- Right-hand side plate of the fork at the foot of a glass lifter's lift bar. It carries two link pivots.
- Datum: the outer pivot. "Up" is along the bar; "back" is away from the glass.
- Outer pivot: a 20 mm shoulder screw from outside, running on into a block welded behind the plate. The link pulls 10.2 kN, down and forward.
- Inner pivot, 107 below and 19 back: an 18 mm spigot, 6.5 long, enters from inside. A countersunk M12 screw enters from outside. The link pushes 7.2 kN, up and back.
- A link passes 2 mm outside the plate, so nothing may stand proud.
- Two webs join it to the bar, from 74 below to 69 above, with outer faces 32 forward and 41 back.
- With the pane upright, it must land on a round-rimmed plate in its own plane: radius 118, centre 187 below and 125 forward.
- Outdoor use; 300 a year.

The plate is welded to the webs and must hold two pivots in line with its partner, so it is routed from 6061-T6 plate and both holes are finished after welding.

The inner pivot sets the thickness. The M12 head's countersink takes 4.4 mm and the spigot needs 6.5. In 12.7 plate, 8.3 mm of straight bore is left; 9.5 plate would leave only 5.1.

The outline is drawn tight round five rounded corners. Three of radius 6 reach past the webs and the outer pivot. One of radius 22 leaves at least 17 mm from the inner pivot's centre to the edge.

The last is the toe, radius 14. Its centre lies 118 + 14 = 132 from the centre of the round rim, so it touches the rim exactly when the pane is upright. Being round, it lands on a smooth face and not on a corner.

CAD program (build123d, mm):

```python
"""Right fork plate.

x runs up the bar, y back and z outward from the inside face. The outer pivot, the brief's datum, is at (226, 242).
"""

import math
from build123d import *

SINK = 2.24  # ISO 10642 head, in thread diameters
edge_break = 0.5
OUTER_LOW = Vector(39, 117)
OUTER_TOP = Vector(226, 242)
INNER_TOP = Vector(119, 261)
side_t = 12.7
pivot_d = 20
inner_m = 12
sleeve_spigot = 18


def bearing_of(v):
    return math.degrees(math.atan2(v.Y, v.X))


def polar(centre, r, angle):
    return centre + Vector(r, 0).rotate(Axis.Z, angle)


cheek_r = 118
toe_r, toe_angle = 14, 55
FORK_TOE = polar(OUTER_LOW, cheek_r + toe_r, toe_angle)  # lands on the round-rimmed plate, centre OUTER_LOW and radius cheek_r, when the pane is upright
bar = 76.2
bar_zc = 248
bar_z1 = bar_zc + bar / 2
fork_top, fork_z0, fork_heel, fork_corner, fork_tip, fork_tip_r = 302, 199, 178, 6, 122, 22
Z = Vector(0, 0, 1)


def round_hull(discs):
    """The outline drawn tight round discs (centre, radius), listed anticlockwise."""
    normals = [bearing_of(b - a) - math.degrees(math.acos((r - s) / (b - a).length)) for (a, r), (b, s) in zip(discs, discs[1:] + discs[:1])]
    with BuildSketch() as outline:
        with BuildLine():
            for k, (centre, r) in enumerate(discs):
                CenterArc(centre, r, normals[k - 1], (normals[k] - normals[k - 1]) % 360)
                Line(polar(centre, r, normals[k]), polar(*discs[(k + 1) % len(discs)], normals[k]))
        make_face()
    return outline.sketch


r = fork_corner
with BuildPart() as part:
    extrude(round_hull([(Vector(fork_heel, fork_z0 + r), r), (Vector(fork_top - r, fork_z0 + r), r), (Vector(fork_top - r, bar_z1 - r), r),
                        (Vector(fork_tip, bar_z1 - fork_tip_r), fork_tip_r), (FORK_TOE, toe_r)]), side_t, dir=Z)
    with Locations(OUTER_TOP + Z * side_t):
        CounterSinkHole(pivot_d / 2, pivot_d / 2 + edge_break, None, 90)
    with Locations(INNER_TOP + Z * side_t):
        CounterSinkHole(sleeve_spigot / 2, SINK * inner_m / 2, None, 90)

result = part.part
```
